- The left half of a housing that carries a small camera in the nose of a toy quadcopter. The pilot tilts it by hand from level to straight down, and it must stay put.
- Datum, mm: tilt axis along x, lens toward -y; the halves meet at x = 0.
- Camera: a neck 8 across runs forward from y = -1.6 to a barrel 10 across at y = -6.4. Behind is a square holder, 7.4 a side, ending at y = 1. It must sit level. A ribbon 4 wide leaves to the rear, 12 degrees downward.
- Left cheek: face at x = 6, with a 3.3 bore on the axis to x = 7.7. Bore and rear wall split at z = 0: the closed housing is laid into the lower half from above, then the quadcopter's shell brings the upper half. An O-ring 2.8 x 1 goes between cheek and housing as the friction element.
- Rear: a wall at y = 6 has a window from z = -0.9 to 4.2, within x = ±5.2, notched down to z = -3.7 for the ribbon within x = ±2.4. The window's sill is the stop at level.
- Loads on this half at the stop: 15 N from the sill, 25 N from the bore.
- 200,000 a year.

ABS moulds accurately and glues well, which suits a housing closed round a finished camera. The half is drawn along its axle, so drum, axle and pins come from one straight pull.

The drum's radius is 5.6 mm, 0.4 short of the rear wall. A 3 mm hollow axle fits the bore. At its root the face is set back to x = 5.2, which leaves 0.8 mm for the 1 mm O-ring: a squeeze of 20 %.

A lug reaches out to a radius of 7 mm and lies on the sill when the lens is level. It is 2.3 wide and 1.8 thick, so 15 N at 0.9 mm from the drum gives 15 x 0.9 / 1.24 = 11 MPa.

Inside, pads 0.03 mm off the square holder keep the horizon level. Two pins locate the other half, and their bosses back up the holder. A collar round the neck's bore ends it in a land instead of a feather edge. A slot at the rear lets the ribbon out.

The part in FreeCAD (millimetres):

```python
"""Camera half left. Hand 1 is the left half, with the pins; the right half has their holes."""

import math
import FreeCAD as App
import Part
from FreeCAD import Vector

DRAFT = 0.6
ABS_WALL = 0.95
DRUM_R, DRUM_X, AXLE_D, AXLE_END = 5.6, 5.6, 3, 7.4
NECK_D = 8
COLLAR_Y = -4.3
DRUM_WALL = 1.15
SENSOR_W = 7.4
ORING_X = 5.6
ORING_GAP = 0.8
LUG_R, LUG_T, LUG_X = 7, 1.8, (2.6, 4.9)  # the lugs lie on the sill when the lens is level
RIBBON_ANGLE, RIBBON_W = 12, 4
CAMERA_PINS, PIN_D = [(2.7, 2.7), (2.7, -2.7)], 1.2


def rise(height, angle=DRAFT):
    return abs(height) * math.tan(math.radians(angle))


def block(x0, x1, y0, y1, z0, z1):
    """A box with these sizes."""
    return Part.makeBox(x1 - x0, y1 - y0, z1 - z0, Vector(x0, y0, z0))


def turned(points, start=0, end=360):
    """An outline of (radius, z) revolved about z."""
    corners = [Vector(r, 0, z) for r, z in points]
    profile = Part.Face(Part.makePolygon(corners + corners[:1]))
    profile.rotate(Vector(0, 0, 0), Vector(0, 0, 1), start)
    return profile.revolve(Vector(0, 0, 0), Vector(0, 0, 1), end - start)


def post(radius, z0, z1, draft=DRAFT):
    """A round post with this radius at z0, narrowing toward z1."""
    return turned([(0, z0), (radius, z0), (radius - rise(z1 - z0, draft), z1), (0, z1)])


def along_x(solid):
    """Turns a solid that was drawn along z so that it lies along x."""
    return solid.rotated(Vector(0, 0, 0), Vector(1, 1, 1), 120)


def along_lens(solid):
    return solid.rotated(Vector(0, 0, 0), Vector(1, 0, 0), -90)


def camera_collar():
    """Ends the lens bore in a land, where it would run out of the drum in a feather edge."""
    collar = along_lens(turned([(0, -1), (NECK_D / 2 + 1.15, -1), (NECK_D / 2 + 1.15, COLLAR_Y + 0.1), (0, COLLAR_Y)], -90, 90))
    return collar.cut(along_x(post(DRUM_R - DRUM_WALL / 2, -1, DRUM_X, 0)))


hand = 1

axle, face, floor = AXLE_D / 2, ORING_X - ORING_GAP / 2, ORING_X - ORING_GAP / 2 - ABS_WALL
half = along_x(turned([(DRUM_R, 0), (DRUM_R - 0.08, DRUM_X - 0.3), (DRUM_R - 0.4, DRUM_X), (axle + 1.2, DRUM_X), (axle + 1.15, face), (axle + 0.2, face), (axle, face + 0.2),
                       (axle, AXLE_END - 0.3), (axle - 0.3, AXLE_END), (0, AXLE_END), (0, AXLE_END - ABS_WALL), (axle - ABS_WALL, AXLE_END - ABS_WALL), (axle - ABS_WALL, floor),
                       (DRUM_R - DRUM_WALL - 0.08, floor), (DRUM_R - DRUM_WALL, 0)]))
for z in (2.8, -2.8):
    half = half.fuse(block(SENSOR_W / 2 + 0.03, floor + 0.2, -1.4, 0.8, z - 0.5, z + 0.5))  # pads keep the square sensor, and so the horizon, level
half = half.fuse(camera_collar())
half = half.fuse(block(*LUG_X, DRUM_R - 0.5, LUG_R, -LUG_T / 2, LUG_T / 2))
for y, z in CAMERA_PINS:  # their bosses also back up the sensor
    half = half.fuse(along_x(post(PIN_D / 2 + 1.03, 0, floor + 0.2, -DRAFT)).translated(Vector(0, y, z)))
    if hand > 0:
        pin = turned([(0, -1.5), (PIN_D / 2 - 0.15, -1.5), (PIN_D / 2 - 0.03, -1.3), (PIN_D / 2 - 0.03, 0), (0, 0)])
        half = half.fuse(along_x(pin).translated(Vector(0, y, z)))
    else:
        half = half.cut(along_x(post(PIN_D / 2, 0, 2.4, 0)).translated(Vector(0, y, z)))
half = half.removeSplitter()
half = half.cut(along_lens(post(NECK_D / 2 + 0.05, -DRUM_R - 1, -1.5, 0)))
ribbon = block(-1, RIBBON_W / 2 + 0.3, DRUM_R - 1.4, DRUM_R + 1, -0.45, 0.45)
half = half.cut(ribbon.rotated(Vector(0, 0, 0), Vector(1, 0, 0), -RIBBON_ANGLE))
if hand < 0:
    half = half.mirror(Vector(0, 0, 0), Vector(1, 0, 0))

result = half.removeSplitter()
Part.show(result)
```
